Water cools the gas inlet of a vacuum ion source through a ring-shaped groove in a 304L plate. Design the cover that closes this groove. The groove is 10 mm wide and 5 mm deep, on a mean radius of 30 mm about the inlet's axis. Two 6.35 mm water tubes enter it at opposite points on the same radius. The plate will get a seat to suit your cover. The gas inlet, 19 mm in diameter, stands in the middle, and other feedthroughs begin at a radius of 49 mm. Water is at 4 bar, air is outside, and the joint must never leak or need service. Quantity: 40 a year.

A flat ring is enough, because the plate already holds the channel. It is laser cut from 2 mm 304L sheet, the same steel as the plate, and welded in along both edges.

The ring is 15 wide, from 45 to 75 in diameter. That covers the 10 mm groove with 2.5 to rest on at each side and stays clear of inlet and feedthroughs. The water gets under the ring's rests too and pushes it off them, so only the welds hold it, 15 apart. As a strip held at both edges, it sees 0.4 MPa × 15² / (2 × 2²) = 11 MPa, so 2 mm is ample and still easy to weld.

Two holes of 6.7 take the tubes with 0.35 play on the diameter. They lie wholly over the groove, with 1.65 left to each of its walls, so the tubes open straight into the water.

CAD program (build123d, mm):

```python
"""Channel lid."""

from math import cos, radians, sin
from build123d import *

CHANNEL_R = 30
LID_W = 15
LID_T = 2
TUBE_HOLE_D = 6.7


def angles(count, start=0):
    return [start + 360 * i / count for i in range(count)]


def circle(radius, count, start=0):
    return [(radius * cos(radians(a)), radius * sin(radians(a))) for a in angles(count, start)]


WATER_PORTS = circle(CHANNEL_R, 2, 90)


def ring(outside, bore, height):
    with BuildPart() as blank:
        with BuildSketch():
            Circle(outside / 2)
            Circle(bore / 2, mode=Mode.SUBTRACT)
        extrude(amount=height)
    return blank.part


with BuildPart() as lid:
    add(ring(2 * CHANNEL_R + LID_W, 2 * CHANNEL_R - LID_W, LID_T))
    with Locations(WATER_PORTS):
        Hole(TUBE_HOLE_D / 2)

result = lid.part
```
